Two domes, tied together, form the rugby-ball cage in which a 31 g toy quadcopter flies and rolls at 1 m/s. Distances run along the cage's axis from its middle. Six tie rods on a 91 mm circle enter each dome: their shoulders stop it at 14.6 mm, their 2.4 mm necks pass through, and their heads catch from 17.3 mm on. At the tip the dome holds a sleeve 4.85 mm across, which ends at 66 mm. Inside, propeller tips sweep out to 40.4 mm from the axis, about 20 mm from the middle. The cage must stay within 105 mm across and 150 mm long. It hits hard floors from 1 m, with 12 N across each dome's hub or 24 N along the axis at one of them, and must be as light as it can. Tools open along one line. 400,000 are needed a year.

A drop calls for a cage that bends and springs back, so it is PA6. It is drawn along the axis: the core forms the ribs as grooves, and the cavity is a smooth bowl.

A ring 95 mm across and 1.3 mm wide rolls on the floor. It is unbroken, because the dome has no joint along the axis. Six ribs run from it to the tip, with a hoop 72 mm across halfway to stop them spreading. The ribs are 0.7 mm deep at the ring, which keeps them light and about 2 mm clear of the blades, but also easy to push in. They grow to about 2.5 mm deep at the hub. Draft widens them from 1.4 to about 2.4 mm.

Each rod has a socket with a 2.5 mm bore, 2.5 mm long, with a lead-in. The hub's bore is 4.77 mm, 0.08 mm tight on the sleeve, and its floor at 66 mm takes a landing on the tip.

The model, in CadQuery:

```python
"""Dome."""

import math
import cadquery as cq

PRESS = 0.08  # interference between moulded seats and what goes into them
CAGE_D = 95
CAGE_LENGTH = 135
TIP = CAGE_LENGTH / 2
RIBS = 6
RING_FROM, RING_TO, RING_DEPTH = 15.8, 17.1, 1.2
RIB_OUTSIDE = [(43.8, RING_FROM), (41.5, 30), (35.6, 42.4), (24.6, 54.6), (11.2, 64.9), (3, 66.7)]
RIB_INSIDE = [(43.1, RING_FROM), (40.7, 29.8), (34.9, 41.9), (23.9, 54), (11, 63), (3, 64.2)]
RIB_WIDTH = 1.4  # at the ring; the draft widens it toward the tip
RIB_DRAFT = 0.6
NODE_R, TIP_NODE_R = 2.5, 2.1  # blends where ribs cross the hoop
HOOP_R, HOOP_AT, HOOP_DEPTH, HOOP_WIDTH = 35.5, 42.4, 1.2, 1.6
ROD_CIRCLE = 45.5
SOCKET_D, SOCKET_FROM = 3.9, 14.6
SOCKET_BORE, SOCKET_LEAD_IN = 2.5, 0.3
BOSS_D, BOSS_FROM = 7.3, 61.2
BOSS_RIM = 66.7
BOSS_FLOOR = 66
SLEEVE_SEAT_D = 4.85


def tan(degrees):
    return math.tan(math.radians(degrees))


def half_section(points):
    """A closed (radius, height) outline, ready to be revolved about z."""
    return cq.Workplane("XZ").polyline(points).close()


def rib_half_width(station):
    return RIB_WIDTH / 2 + (station - RING_FROM) * tan(RIB_DRAFT)


def between_ribs(station, reach, corner=0):
    """The gap between two ribs at a station, out to a radius."""
    half_angle = math.pi / RIBS
    apex = rib_half_width(station) / math.sin(half_angle)
    outline = cq.Workplane("XY").moveTo(apex, 0)
    if corner:
        side = math.sqrt(reach**2 - rib_half_width(station) ** 2) - apex * math.cos(half_angle)
        x, y = apex + side * math.cos(half_angle), side * math.sin(half_angle)
        outline = outline.lineTo(x, -y).threePointArc((reach, 0), (x, y)).close()
        gap = cq.Sketch().face(outline.val()).vertices(">Y or <Y").fillet(corner).reset()
    else:
        half = reach * tan(180 / RIBS)
        outline = outline.lineTo(apex + reach, -half).lineTo(apex + reach, half).close()
        gap = cq.Sketch().face(outline.val())
    return gap.moved(cq.Location(cq.Vector(0, 0, station)))


def around(body, start=0):
    """Copies of a body about z, one per rib."""
    shape = body.val()
    return cq.Workplane("XY").polarArray(0, start, 360, RIBS).eachpoint(lambda loc: shape.moved(loc))


hoop_foot, hoop_inside = HOOP_AT - HOOP_WIDTH / 2 + 0.2, HOOP_R - HOOP_DEPTH / 2 + 0.15
wide_window = (
    cq.Workplane("XY")
    .placeSketch(between_ribs(RING_FROM - 1, CAGE_D / 2), between_ribs(hoop_foot, CAGE_D / 2))
    .loft()
    .faces(">Z")
    .edges()
    .filter(lambda e: abs(e.Center().y) > 1)
    .fillet(NODE_R)
)

start, end = HOOP_AT - 3, TIP + 1
tip_window = (
    cq.Workplane("XY")
    .placeSketch(
        between_ribs(start, hoop_inside + 3 * tan(RIB_DRAFT), TIP_NODE_R),
        between_ribs(end, hoop_inside - (end - HOOP_AT) * tan(RIB_DRAFT), TIP_NODE_R),
    )
    .loft()
)

# one rib, from a sector of the shell that ends inside the windows
sector = 300 / RIBS
rib = (
    cq.Workplane("XZ")
    .moveTo(*RIB_OUTSIDE[0])
    .threePointArc(RIB_OUTSIDE[1], RIB_OUTSIDE[2])
    .threePointArc(RIB_OUTSIDE[3], RIB_OUTSIDE[4])
    .lineTo(*RIB_OUTSIDE[5])
    .lineTo(*RIB_INSIDE[5])
    .lineTo(*RIB_INSIDE[4])
    .threePointArc(RIB_INSIDE[3], RIB_INSIDE[2])
    .threePointArc(RIB_INSIDE[1], RIB_INSIDE[0])
    .close()
    .revolve(sector, (0, 0, 0), (0, 1, 0))
    .rotate((0, 0, 0), (0, 0, 1), -sector / 2)
)
for side in (-180 / RIBS, 180 / RIBS):
    rib = rib.cut(wide_window.rotate((0, 0, 0), (0, 0, 1), side))
    rib = rib.cut(tip_window.rotate((0, 0, 0), (0, 0, 1), side))

socket = (
    cq.Workplane("XY", origin=(0, 0, RING_FROM + 0.15))
    # web that blends the socket into the ring
    .moveTo(ROD_CIRCLE + 0.9, 4.2)
    .threePointArc((ROD_CIRCLE + 0.3, 2.5), (ROD_CIRCLE - 0.9, 1.5))
    .lineTo(ROD_CIRCLE - 0.9, -1.5)
    .threePointArc((ROD_CIRCLE + 0.3, -2.5), (ROD_CIRCLE + 0.9, -4.2))
    .lineTo(ROD_CIRCLE + 1.4, 0)
    .close()
    # foot of the rib
    .moveTo(RIB_OUTSIDE[0][0], 0)
    .rect(1, RIB_WIDTH - 0.1)
    .extrude(RING_TO - RING_FROM - 0.3)
    .union(
        cq.Workplane("XY", origin=(ROD_CIRCLE, 0, SOCKET_FROM))
        .circle(SOCKET_D / 2)
        .extrude(RING_TO - SOCKET_FROM)
    )
)
socket_bore = (
    half_section([
        (0, SOCKET_FROM),
        (SOCKET_BORE / 2 + SOCKET_LEAD_IN, SOCKET_FROM),
        (SOCKET_BORE / 2, SOCKET_FROM + 1.5 * SOCKET_LEAD_IN),
        (SOCKET_BORE / 2, RING_TO),
        (0, RING_TO),
    ])
    .revolve(360, (0, 0, 0), (0, 1, 0))
    .translate((ROD_CIRCLE, 0, 0))
)

hoop = (
    cq.Workplane("XZ")
    .center(HOOP_R, HOOP_AT)
    .placeSketch(cq.Sketch().rect(HOOP_DEPTH, HOOP_WIDTH).vertices(">XY or <XY").fillet(0.3).reset())
    .revolve(360, (-HOOP_R, 0, 0), (-HOOP_R, 1, 0))
)
ring_r = CAGE_D / 2 - RING_DEPTH / 2
ring = (
    cq.Workplane("XZ")
    .center(ring_r, (RING_FROM + RING_TO) / 2)
    .placeSketch(cq.Sketch().rect(RING_DEPTH, RING_TO - RING_FROM).vertices().fillet(0.3).reset())
    .revolve(360, (-ring_r, 0, 0), (-ring_r, 1, 0))
)

boss, seat = BOSS_D / 2, (SLEEVE_SEAT_D - PRESS) / 2
tip_boss = half_section([
    (0, TIP), (boss / 3, TIP), (boss, BOSS_RIM), (boss - 0.07, BOSS_FROM), (seat + 0.3, BOSS_FROM),
    (seat, BOSS_FROM + 0.4), (seat, BOSS_FLOOR), (0, BOSS_FLOOR),
]).revolve(360, (0, 0, 0), (0, 1, 0))

dome = (
    hoop
    .union(around(rib))
    .union(ring)
    .union(around(socket))
    .cut(around(socket_bore))
    .union(tip_boss)
)

result = dome
```
